Beside the nest of a bonding fixture, a wall steadies the part of the product that overhangs to the right. Datum: the nest's centre on the carrier plate's top face; x right, y back, mm.

- The nest's right side is at x 97. A block behind the nest also ends there, with its rear face at y 46.
- M5 screws come up through the plate at x 108, y −100 and −30, reaching 13.5 above it.
- Support is needed from y −100 to 40, at least 50 high.
- Room: x 97 to 122, y −130 to 50. A ring light can come down to 74 above the plate.
- The wall must not scratch housings or flex circuits. It sees hand pushes only; the hot tool stays over 50 away.
- 60 a year.

Products rub against this wall every cycle, so it's acetal: smooth, slippery, softer than a metal housing, and easily milled from plate. The heat is too far off to matter.

The wall is 22 mm thick, from x 97 to 119, which centres the screws with 8.5 mm of plastic on each side. Two M5 threads, 16 mm deep, take the 13.5 mm of screw without bottoming. Nothing shows on the faces that the product touches.

It runs from y −121 to 46, ending flush with the block behind the nest. The top is 63 mm high along the front, dips to 57 and rises to 66 at the rear. The lowest point still clears the 50 mm asked for, and the highest leaves 8 mm under the ring light. The dip has 12 mm radii at its lower corners, and the front top corner is bevelled.

Sharp edges along the sides and across the top could scratch a housing or a flex circuit, so only those round the foot are left sharp. The side edges are rounded to 1 mm. The corners across the top have at least 2 mm, so that a rounding cutter can follow each side over them without a break. At the dip this still leaves 56 mm of flat face for the product to lean on.

The model, in build123d:

```python
"""Right cheek: the wall to the right of the nest.

x = 0 is the middle of its thickness, at x 108 from the brief's datum; y and z are the brief's.
"""

from math import cos, radians, tan
from build123d import *

UP = (0, 0, 1)
PITCH = {3: 0.5, 4: 0.7, 5: 0.8, 6: 1, 8: 1.25, 10: 1.5, 12: 1.75}
CHEEK_T = 22
CHEEK_H = 63
CHEEK_FRONT = -121
CHEEK_SCREW_Y = (-100, -30)
EDGE_R, CORNER_R = 1, 2  # along the sides, and across the top: no sharp edge meets a housing or a flex circuit


def grid(xs, ys, zs):
    """Every point that the coordinates give; each is one number or several."""
    xs, ys, zs = (v if isinstance(v, (tuple, list, range)) else (v,) for v in (xs, ys, zs))
    return [(x, y, z) for x in xs for y in ys for z in zs]


def boss(d, points, way, length, mode=Mode.ADD):
    with Locations(*[Plane(p, z_dir=way) for p in points]):
        Cylinder(d / 2, length, align=(Align.CENTER, Align.CENTER, Align.MIN), mode=mode)


def drill(d, points, way, depth):
    boss(d, points, way, depth, Mode.SUBTRACT)


def tap(d, points, way, depth):
    """Blind threads, with the tap drill three pitches deeper."""
    drill(d, points, way, depth)
    drill(round(d - PITCH[d], 1), points, way, depth + 3 * PITCH[d])


def rounded_path(corners):
    """Lines and tangent arcs through corners (point, radius); call it inside BuildLine."""
    here = corners[0][0]
    for (before, _), (corner, r), (after, _) in zip(corners, corners[1:], corners[2:]):
        into, out = (corner - before).normalized(), (after - corner).normalized()
        half = radians(into.get_angle(out)) / 2
        start = corner - into * r * tan(half)
        Line(here, start)
        here = corner + out * r * tan(half)
        if r:
            ThreePointArc(start, corner + (out - into).normalized() * r * (1 / cos(half) - 1), here)
    Line(here, corners[-1][0])


def outline(plane, corners):
    """A closed sketch through corners (u, v) or (u, v, radius); the first is sharp."""
    with BuildSketch(plane) as shape:
        with BuildLine():
            rounded_path([(Vector(c[:2]), c[2] if len(c) > 2 else 0) for c in [*corners, corners[0]]])
        make_face()
    return shape.sketch


def prism(plane, corners, length, mode=Mode.ADD):
    extrude(outline(plane, corners), length, dir=plane.z_dir, mode=mode)


rear = [(46, 0), (46, CHEEK_H + 3, 3), (10, CHEEK_H + 3, CORNER_R), (0, CHEEK_H - 6, 12), (-34, CHEEK_H - 6, 12), (-42, CHEEK_H, CORNER_R)]
front = [(CHEEK_FRONT + 10, CHEEK_H, CORNER_R), (CHEEK_FRONT, CHEEK_H - 4, CORNER_R)]

with BuildPart() as p:
    prism(Plane.YZ.offset(-CHEEK_T / 2), [(CHEEK_FRONT, 0), *rear, *front], CHEEK_T)
    fillet(p.edges().filter_by(lambda e: abs(e.center().X) > 1 and e.center().Z > 1), EDGE_R)  # both sides' edges, but not the foot's
    tap(5, grid(0, CHEEK_SCREW_Y, 0), UP, 16)

result = p.part
```
